A pressure regulator's plastic housing has a gauge port at the front and another at the rear, and each needs a durable G1/4 thread. Measured from the port face, a gauge stud's thread enters 8.6 mm and a closing plug 10.5 mm; the plug seals on a flat ring, Ø13.3 to Ø18, against that face. The plastic boss round the port is Ø20.1 at its face. If the regulator's valve fails, air at 16 bar pushes the plug outward with about 220 N, and fitters tighten and loosen both fittings with a spanner. The thread piece must stay in the housing for good. With two in each regulator, 40,000 are needed a year.

Spanner torque would wear or split a plastic thread, so the port gets a brass bush, turned from C360 bar and moulded into the boss. It is 12.5 mm long, 2 mm more than the plug enters.

The outside is Ø15.8. That leaves 1.3 mm of brass outside the thread and about 2.2 mm of plastic in the boss. A smooth bush would turn under the spanner, so a knurl takes the torque: a diamond one of 0.8 mm pitch, DIN 82 RGE 0.8, on both sides of the groove, Ø15.8 over its crests. Its valleys, about 0.4 mm deep, leave 0.9 mm of brass outside the thread. It is rolled before the bar is bored, while there is no thin wall to crush. Like the thread, it is called out in the program and not drawn.

A groove 2 mm wide and 0.5 mm deep, close to mid-length, shares the pull with the knurl. Most of the pull comes from the spanner: about half of the sealing ring lies on plastic, outside Ø15.8, so about half of the plug's clamping force draws the bush outward. With 12 N·m on the spanner that force is about 12 / (0.2 × 0.01316) = 4,560 N; half of it and the air's 220 N make 2,500 N. The plastic that fills the groove shears over π × 15.8 × 2 = 99 mm², so 2,500 N gives 25 MPa, which the housing's glass-filled nylon bears. But the groove's flank is only π/4 × (15.8² − 14.8²) = 24 mm² before the knurl's valleys cut into it, and even whole it would alone press on the plastic with 104 MPa, too much to last. So the knurl is a diamond one; a straight one would not hold against the pull. Under the groove 0.8 mm of brass remains outside the thread.

The model, in CadQuery:

```python
"""Gauge bush. Knurled and moulded in; G1/4 port. Knurl and thread are called out, not drawn"""

import cadquery as cq

G14 = 13.16
PORT_DEEP = 12.5
BUSH_D = 15.8  # over the crests of a diamond knurl, DIN 82 RGE 0.8, on both sides of the groove
BUSH_L = PORT_DEEP
BUSH_GROOVE = -6

GAUGE_BUSH = [
    (BUSH_D / 2, -BUSH_L),
    (BUSH_D / 2, BUSH_GROOVE - 1),
    (7.4, BUSH_GROOVE - 1),
    (7.4, BUSH_GROOVE + 1),
    (BUSH_D / 2, BUSH_GROOVE + 1),
    (BUSH_D / 2, 0),
    (G14 / 2, 0),
    (G14 / 2, -BUSH_L),
]

result = (
    cq.Workplane("XZ")
    .polyline(GAUGE_BUSH)
    .close()
    .revolve(360, (0, 0, 0), (0, 1, 0))
)
```
